We need the moving plug of a three-way valve for heating water, 5 to 120 °C: it shuts one inlet at each end of a 30 mm vertical stroke and throttles both in between. Heights count from the top of the lower seat ring, which has a 95 mm bore reaching 26 mm down and a 45° seat that opens to 98 mm at the top; an equal seat faces it from above, 98 mm wide at height 44 and 95 mm at 45.5. The plug enters from below through an M105 × 2 internal thread and hangs on an M10 stem, whose lock nut rests on it at height 30.5 in the low position and whose thread goes 15 mm deeper. The stem pushes or pulls with up to 4,500 N. The upper inlet must open to at least 3,700 mm², but to no more than a third of its full area at half stroke. We make 3,000 a year.

Hot water and metal seats call for stainless steel, here 304. A solid plug would be heavy and slow to cast soundly, so I make a hollow bell by investment casting, with 5 mm sides and a 6 mm crown, and turn only the working faces.

The rim is 101 mm across: wider than both seats, yet it passes the M105 thread. A 45° cone above and below it meets each seat, and their spacing gives the 30 mm stroke.

Above the upper cone the side tapers from 94.4 to 89 mm. This leaves about 20% of the area open at half stroke and 4,200 mm² at the end.

Four wings, 18 mm wide, run in the ring with 0.3 mm of play per side. They reach down to −38 mm, so 6.5 mm of them is still guided at the top of the stroke. Water from below leaves between them.

A central hub, 22 mm across, gives the M10 thread 18 mm of depth and keeps its hole blind.

CAD program (CadQuery, mm):

```python
"""Plug. A bell with two 45 degree cones, wings that run in the seat ring, and a blind thread M10 for the stem."""

import cadquery as cq

SEAT_D = 95
SEAT_LAND = 1.5
SEAT_Z = 134
STROKE = 30
RING_TOP = 90
PLUG_D, PLUG_PLAY, PLUG_WALL, PLUG_TOP, CONTOUR_D = 101, 0.3, 5, 30.5, 89
WINGS, WING_W, WING_L, HUB_D, HUB_T, HUB_TAP, HUB_DRILL = 4, 18, 38, 22, 28, 18, 21
STEM_D = 10
STEM_PITCH = 1.5

GUIDE_R = SEAT_D / 2 - PLUG_PLAY
CONE_H, CONE_Z = PLUG_D / 2 - GUIDE_R, -SEAT_LAND - PLUG_PLAY
CONTOUR_Z = SEAT_Z - STROKE - RING_TOP + SEAT_LAND + PLUG_PLAY

rim, inside = PLUG_D / 2, GUIDE_R - PLUG_WALL
ceiling, hub, core = PLUG_TOP - PLUG_WALL - 1, PLUG_TOP - HUB_T, (STEM_D - STEM_PITCH) / 2

bell = (
    cq.Workplane("XZ")
    .polyline([(0, -WING_L), (GUIDE_R, -WING_L), (GUIDE_R, CONE_Z), (rim, CONE_Z + CONE_H), (rim, CONTOUR_Z - CONE_H),
               (GUIDE_R, CONTOUR_Z), (CONTOUR_D / 2, PLUG_TOP), (0, PLUG_TOP)])
    .close()
    .revolve(360, (0, 0, 0), (0, 1, 0))
)

cavity = (
    cq.Workplane("XZ")
    .moveTo(0, -WING_L)
    .lineTo(inside, -WING_L)
    .lineTo(inside, ceiling - 10)
    .tangentArcPoint((-10, 10))
    .lineTo(HUB_D / 2 + 2, ceiling)
    .tangentArcPoint((-2, -2))
    .lineTo(HUB_D / 2, hub + 3)
    .tangentArcPoint((-3, -3))
    .lineTo(0, hub)
    .close()
    .revolve(360, (0, 0, 0), (0, 1, 0))
)

gap_h = WING_L + CONE_Z - 2
wings = (
    cq.Workplane("XY", origin=(0, 0, -WING_L))
    .polarArray(rim / 2, 0, 360, WINGS)
    .box(rim + 2, WING_W, gap_h, centered=(True, True, False))
)
gaps = cq.Workplane("XY", origin=(0, 0, -WING_L)).circle(rim).extrude(gap_h).cut(wings)

plug = (
    bell.cut(cavity)
    .cut(gaps)
    .faces(">Z")
    .workplane(origin=(0, 0, PLUG_TOP))
    .cboreHole(2 * core, STEM_D, HUB_TAP, HUB_DRILL)
)

result = plug
```
